Design the cover that closes the rear of a trolling motor's deck mount, over the electronics.

Datum: deck z = 0, x forward from the steering axis, y = 0 mid-plane.

- It fits between walls at y = ±46.5. Their floor is 5 mm thick and ends aft at x = -338.
- An M5 screw comes through each wall at x = -275, z = 40.5, its tip reaching y = ±40.5.
- Indicator film: 62 x 62 mm, centred at x = -277, lying at z = 83. Under it is a board with its top at z = 72.9, four 5 mm lamps and a finger key, held by two 2.9 mm screws.
- When stowed, a collar with its knob turns about an axis along x at z = 131.5. It sweeps a 50 mm radius from x = -238 forward, and a smaller one from x = -244.
- A 5 mm lead rises at x = -224, y = 20 in a grommet for an 8 mm hole, 3.5 mm thick.
- Battery and pedal leads leave aft at deck level. A cord boot with a 22 mm neck passes the left wall at x = -309, z = 32.

Sun and rain. 30,000 a year.

The turning collar comes down to z = 81.5, but the film needs a surface at 83 and the cover is highest at 93. So the front gets a well. At the height of the top the sweep is 32 mm to either side, so the well is 33 mm each way. It is open to the front and drains there.

The lead sets the well's depth. A floor at z = 77 would clear the knob by 4.5 mm, but at y = 20 the sweep comes down to z = 85.7, and a 5 mm lead can't bend over in the 8.7 mm between, so the turning knob would strike it. Nor can the lead turn forward and down: that takes 47.5 mm, and the stowed steering housing stands 27 mm in front of the hole. So the lead is laid over sideways, across the mid-plane, and drops in the 18 mm between cover and housing. At the mid-plane the knob is lowest, so the well's whole floor lies at z = 52. The lead then has 29.5 mm, and needs 26.5: 1.5 for the grommet's rim, 20 for the inside of its bend and 5 for itself. Nothing in the cover holds the lead so, and lowering the motor pulls it forward; if it then stands up in the well, the knob can still strike it. So the lead must be heat-set to this bend, and on the first mount the motor must be lowered and stowed again before the knob is turned over it by hand. The well opens upward, so it needs no slide.

The film lies in a recess, and a 14 mm gutter empties that aft. Lamps and key have their own holes under the unbroken film. The board hangs from two bosses.

The material is ASA for the sun, moulded with 2.5 mm walls and draft. The side screws' tips enter 5.6 mm holes, formed by two slides, and so hold the cover down without a screw in its top. The lower edge is notched for the leads and the boot, so the cover lifts off without unthreading them. The lead in the grommet and the indicator board's own lead still tie it to the electronics, and must be undone before it comes away.

The part in CadQuery (millimetres):

```python
"""Centre cover."""

from math import atan2, copysign, cos, radians, tan
import cadquery as cq

SIDE, ALONG = "XZ", "YZ"  # seen from -y, and seen along the boat
WALL = 2.5  # of the covers
BASE_X = (-338, 78)
BASE_T = 5
BASE_IN = 46.5
PLATE_SCREWS = [(-275, 40.5), (-17.5, 40.5)]
MOUNT_THREAD = 5
COVER = [(-371.5, -30), (-351, 93, 80), (-215.5, 93, 3), (-213.5, -30)]
PANEL_X = -277
PANEL_Z = 83
METER_Z = 71.3
PANEL_HOLES = (5.4, 16)
PANEL_DRAIN = 14  # width of the gutter that empties the panel's recess aft
WELL_X, WELL_HALF, WELL_Z = -244, 33, 52  # the stowed depth collar and its knob turn in this well of the cover, over the lead; it is open to the front
PANEL = [(-35, 0, 75), (-25, -31, 8), (25, -31, 8), (35, 0, 75), (25, 31, 8), (-25, 31, 8)]
LAMPS, TEST_BUTTON = [(-5, 19 - 9.5 * k) for k in range(4)], (-17.5, -15.5)
METER_SCREWS = [(-17, 2), (17, -12)]
CORD_AT, LEAD_AT, GROMMET_D = (-309, 32), (-224, 20), 8
BOARD_T = 1.6
CASE_WALL = 3.5


def box(x0, x1, y0, y1, r=0):
    return [(x0, y0, r), (x1, y0, r), (x1, y1, r), (x0, y1, r)]


def outline(corners, inset=0, on="XY", height=0):
    """A closed wire through corners (x, y, radius), drawn `inset` further in."""
    points = [cq.Vector(*corner[:2]) for corner in corners]
    before, after = points[-1:] + points[:-1], points[1:] + points[:1]
    hand = copysign(1, sum(a.cross(b).z for a, b in zip(points, after)))
    wire = cq.Workplane(on).workplane(offset=height)
    for k, (a, b, c, corner) in enumerate(zip(before, points, after, corners)):
        u, v = (b - a).normalized(), (c - b).normalized()
        half = atan2(u.cross(v).z, u.dot(v)) / 2
        left = cq.Vector(-u.y - v.y, u.x + v.x).normalized()
        tip, way = b + left * (hand * inset / cos(half)), copysign(1, half)
        r = max(corner[2] - inset * hand * way, 0.3) if any(corner[2:]) else 0
        start = tip - u * (r * tan(abs(half)))
        wire = wire.lineTo(start.x, start.y) if k else wire.moveTo(start.x, start.y)
        if r:
            middle = tip + left * (way * r * (1 / cos(half) - 1))
            end = tip + v * (r * tan(abs(half)))
            wire = wire.threePointArc((middle.x, middle.y), (end.x, end.y))
    return wire.close()


def drafted(corners, *levels):
    """An outline raised through levels (height, inset)."""
    wires = [outline(corners, inset, height=height).val() for height, inset in levels]
    return cq.Workplane(obj=cq.Solid.makeLoft(wires, True))


def prism(corners, z0, z1, inset=0, on="XY"):
    return outline(corners, inset, on, z0).extrude(z1 - z0)


def boss(d, z0, z1, at, draft):
    """A round of diameter d at z0 that narrows down toward z1."""
    long = z0 - z1
    return cq.Workplane(obj=cq.Solid.makeCone(
        d / 2, d / 2 - long * tan(radians(draft)), long, cq.Vector(*at, z0), cq.Vector(0, 0, -1)
    ))


def holes(d, z0, z1, points, x=0):
    return cq.Workplane("XY", origin=(x, 0, z0)).pushPoints(points).circle(d / 2).extrude(z1 - z0)


def cover_body(wall=0):
    half = BASE_IN - 0.15
    shape = prism(COVER, -50, 50, wall, SIDE).intersect(
        drafted(box(-400, -200, -half, half), (-5, wall), (100, wall + 1.1))
    )
    floor = [(PANEL_X, PANEL_Z), (WELL_X, PANEL_Z), (WELL_X + 6, WELL_Z), (-200, WELL_Z), (-200, 100), (PANEL_X, 100)]
    well = prism(floor, -50, 50, -wall, SIDE).intersect(
        drafted(box(WELL_X - 15, -190, -WELL_HALF, WELL_HALF, 2), (45, -wall), (95, -2.5 - wall))
    )
    shape = shape.cut(well)
    for plan in (PANEL, box(-60, 0, -PANEL_DRAIN / 2, PANEL_DRAIN / 2, 2)):
        recess = drafted(plan, (PANEL_Z - wall, -0.5 - wall), (95, -2.5 - wall))
        shape = shape.cut(recess.translate((PANEL_X, 0, 0)))
    return shape


def cover_notches():
    """What lies under the cover's edge: deck, channel, the leads' exit and the coil cord's boot."""
    sole = [(-420, -20), (-170, -20), (-170, BASE_T), (BASE_X[0] - 0.5, BASE_T), (BASE_X[0] - 1, 0), (-420, 0)]
    boot = [(CORD_AT[0] - 15, 0), (CORD_AT[0] + 15, 0), (CORD_AT[0] + 14, CORD_AT[1] + 15, 10), (CORD_AT[0] - 14, CORD_AT[1] + 15, 10)]
    return [
        prism(sole, -80, 80, on=SIDE),
        prism([(-13, -1), (13, -1), (12, 12.5, 3), (-12, 12.5, 3)], -375, -355, on=ALONG),
        prism(boot, -50, -40, on=SIDE),
    ]


def cover_pin_holes():
    return cq.Workplane(SIDE).center(*PLATE_SCREWS[0]).circle((MOUNT_THREAD + 0.6) / 2).extrude(80, both=True)


cover = (
    cover_body()
    .union(drafted(box(-369, -360, -15.5, 15.5, 1), (0, 0), (13, 0.8), (15.5, 2.5)))
    .cut(cover_body(WALL))
)
for notch in cover_notches():
    cover = cover.cut(notch)
cover = (
    cover.cut(cover_pin_holes())
    .union(boss(16, WELL_Z - 2, WELL_Z - CASE_WALL, LEAD_AT, 20))
    .cut(holes(GROMMET_D, WELL_Z - CASE_WALL, WELL_Z, [LEAD_AT]))
)
for x, y in METER_SCREWS:
    cover = cover.union(boss(6.4, PANEL_Z - 1, METER_Z + BOARD_T, (PANEL_X + x, y), 1))
cover = (
    cover.cut(holes(2.3, METER_Z + BOARD_T, PANEL_Z - 1.3, METER_SCREWS, PANEL_X))
    .cut(holes(PANEL_HOLES[0], PANEL_Z - 3, PANEL_Z, LAMPS, PANEL_X))
    .cut(holes(PANEL_HOLES[1], PANEL_Z - 3, PANEL_Z, [TEST_BUTTON], PANEL_X))
)

result = cover
```
